Fifty a year are needed of the plate that ties together the back of a walking exoskeleton, between two 6 mm uprights at x ±123.2 mm. Measured from the point between the hips (z up), it takes the pelvic beam's M4 screws at x 0, ±90 and ±110, z 44 and 76; the uprights' M3 screws at eight heights from z 114 to 450, 48 mm apart; M4 screws of the electronics case at (±113; 98, 308, 454) and (±60, 215) and of a lumbar plate at (±60; 72, 263); and two M6 clamp screws of the sliding upper back at x 0, z 345 and 440. Below z 99 the uprights pass through its plane, so it must stay between them, and the shoulder straps pull on the upper back with about 450 N.

The uprights carry the bending, so this piece only has to hold them apart and offer screw places. A flat 4 mm sheet of 7075-T6, laser-cut, does that, and 4 mm is enough for M4 threads cut straight into it.

It is 240 mm wide at the bottom, to fit between the uprights, and 254 mm above z 100, where it lies on their front edges and is screwed to them. Eight windows turn it into a ladder with a 28 mm spine and save about 0.45 kg. Above the bottom edge, each rung lies where a row of screws needs metal. The top rung is the deepest, 82 mm, because the upper clamp screw brings in the pull of the shoulder straps there. The beam's screws are countersunk, which keeps the front flat there.

The part in FreeCAD (millimetres):

```python
"""Back plate. A ladder between the uprights. Its top rung takes the pull of the shoulder straps.
Drawn flat, as seen from the front: y is the height over the hips, and the front face lies at z = 4."""

import math

import FreeCAD as App
import Part
from FreeCAD import Vector

BEAM = (280, 40, 60)
BEAM_Z = 60
BEAM_SCREWS = [(x, BEAM_Z + z) for x in (-110, -90, 0, 90, 110) for z in (-16, 16)]
BACK_T = 4
BACK_HALF = 120
BACK_FROM = 30
BACK_TOP = 462
UPRIGHT_T = 6
UPRIGHT_RING = 8
UPRIGHT_SCREWS = range(114, 451, 48)
UPPER_CLAMPS = (345, 440)
LID_SCREWS = [(x, z) for x in (-113, 113) for z in (98, 308, 454)]
CASE_SCREWS = ((-60, 215), (60, 215))
LUMBAR_SCREWS = [(x, z) for x in (-60, 60) for z in (72, 263)]
CLEAR = {3: 3.4, 4: 4.5, 5: 5.5, 6: 6.6, 8: 9}


def outline(*corners):
    """A closed outline; a corner's third number is its radius."""
    points = [Vector(x, y, 0) for x, y, radius in corners]
    arcs = []
    for i, (x, y, radius) in enumerate(corners):
        corner = points[i]
        before = (points[i - 1] - corner).normalize()
        after = (points[(i + 1) % len(points)] - corner).normalize()
        half = before.getAngle(after) / 2
        inward = (before + after).normalize()
        setback = radius / math.tan(half)
        arcs.append((corner + before * setback,
                     corner + inward * (radius / math.sin(half) - radius),
                     corner + after * setback))
    edges = []
    for i, (start, middle, end) in enumerate(arcs):
        edges.append(Part.LineSegment(arcs[i - 1][2], start).toShape())
        edges.append(Part.Arc(start, middle, end).toShape())
    return Part.Face(Part.Wire(edges))


def drilled(part, d, depth, places):
    return part.cut([Part.makeCylinder(d / 2, depth, Vector(x, y, BACK_T - depth)) for x, y in places])


def bored(part, d, depth, places, lead_in):
    """A hole with a 90 degree chamfer at its mouth."""
    part = drilled(part, d, depth, places)
    return part.cut([Part.makeCone(d / 2, d / 2 + lead_in, lead_in, Vector(x, y, BACK_T - lead_in))
                     for x, y in places])


def countersunk(part, size, depth, places):
    return bored(part, CLEAR[size], depth, places, (2.24 * size - CLEAR[size]) / 2)  # ISO 10642


UPRIGHT_X, RING_TOP = BACK_HALF + UPRIGHT_T / 2 + 0.2, BEAM_Z + BEAM[2] / 2 + UPRIGHT_RING

wide = UPRIGHT_X + UPRIGHT_T / 2 + 1
edge = [(BACK_HALF, BACK_FROM, 6), (BACK_HALF, RING_TOP + 2, 1), (wide, RING_TOP + 2, 3), (wide, BACK_TOP, 4)]
plate = outline(*edge, *[(-x, y, radius) for x, y, radius in edge[::-1]]).extrude(Vector(0, 0, BACK_T))

windows = []
for side in (1, -1):
    for low, high, outer in ((38, 62, 78), (98, 205, 102), (225, 253, 88), (296, 380, 102)):  # lightening windows
        window = outline(*[(side * x, z, 10) for x, z in ((14, low), (outer, low), (outer, high), (14, high))])
        windows.append(window.extrude(Vector(0, 0, BACK_T)))
plate = plate.cut(windows)

plate = drilled(plate, 3.2, BACK_T, [(side * UPRIGHT_X, z) for side in (1, -1) for z in UPRIGHT_SCREWS])
plate = drilled(plate, 4, BACK_T, [*LID_SCREWS, *CASE_SCREWS, *LUMBAR_SCREWS])
plate = drilled(plate, CLEAR[6], BACK_T, [(0, z) for z in UPPER_CLAMPS])
plate = countersunk(plate, 4, BACK_T, BEAM_SCREWS)

result = plate
Part.show(result)
```
